Plastic side covers close a machine head whose top and bottom are 4 mm aluminium sheet. The sheet's edge is too thin to take a screw, so each screw needs something to hold it.

- Each cover is 3 mm thick and lies against the sheet's edge.
- The M5 screws are 12 mm long and enter at right angles to the cover, with their axis 6 mm from the sheet's inner face.
- A gearbox inside the head leaves about 30 mm of depth behind the cover.
- Covers come off for service, so the thread must stand repeated use. People lean on the covers.
- Quantity: 3,000 a year.

A small block on the inside of the sheet gives the screw its thread. I saw it from 12 mm square bar, so the screw's axis falls at 6 mm by itself when the block lies against the sheet. It needs no other machining than one tapped hole.

The block is 6061 aluminium, which can be TIG welded to the aluminium sheet. Its 20 mm length gives the weld a long seam and stays at least 10 mm clear of the gearbox. The M5 thread goes right through: it holds the 9 mm of screw that passes the cover, and chips can fall out behind. There are 3.5 mm of metal on each side of the thread. It is tapped after welding, so that heat cannot distort it, and coated together with the sheet.

CAD program (build123d, mm):

```python
"""Cover lug."""

from build123d import *

X, Y, Z = Vector(1, 0, 0), Vector(0, 1, 0), Vector(0, 0, 1)
LUG = 12
LUG_L = 20
DOWN = (Align.CENTER, Align.CENTER, Align.MAX)
CUT = Mode.SUBTRACT


def aim(point, out, across=None):
    """A place whose Z points along out and whose X points along across."""
    if across is None:
        across = X if abs(out.X) < 1e-9 else Y if abs(out.Y) < 1e-9 else Z
    return Plane(origin=point, x_dir=across, z_dir=out).location


def holes(points, out, d, depth, sink=0):
    """Holes into the face that looks along out, countersunk at 90 degrees to the diameter sink."""
    with Locations(*[aim(p, out) for p in points]):
        Cylinder(d / 2, depth, align=DOWN, mode=CUT)
        if sink:
            Cone(d / 2, sink / 2, (sink - d) / 2, align=DOWN, mode=CUT)


with BuildPart() as p:
    Box(LUG, LUG, LUG_L, align=DOWN)
    holes([(0, 0, 0)], Z, 5, LUG_L)

result = p.part
```
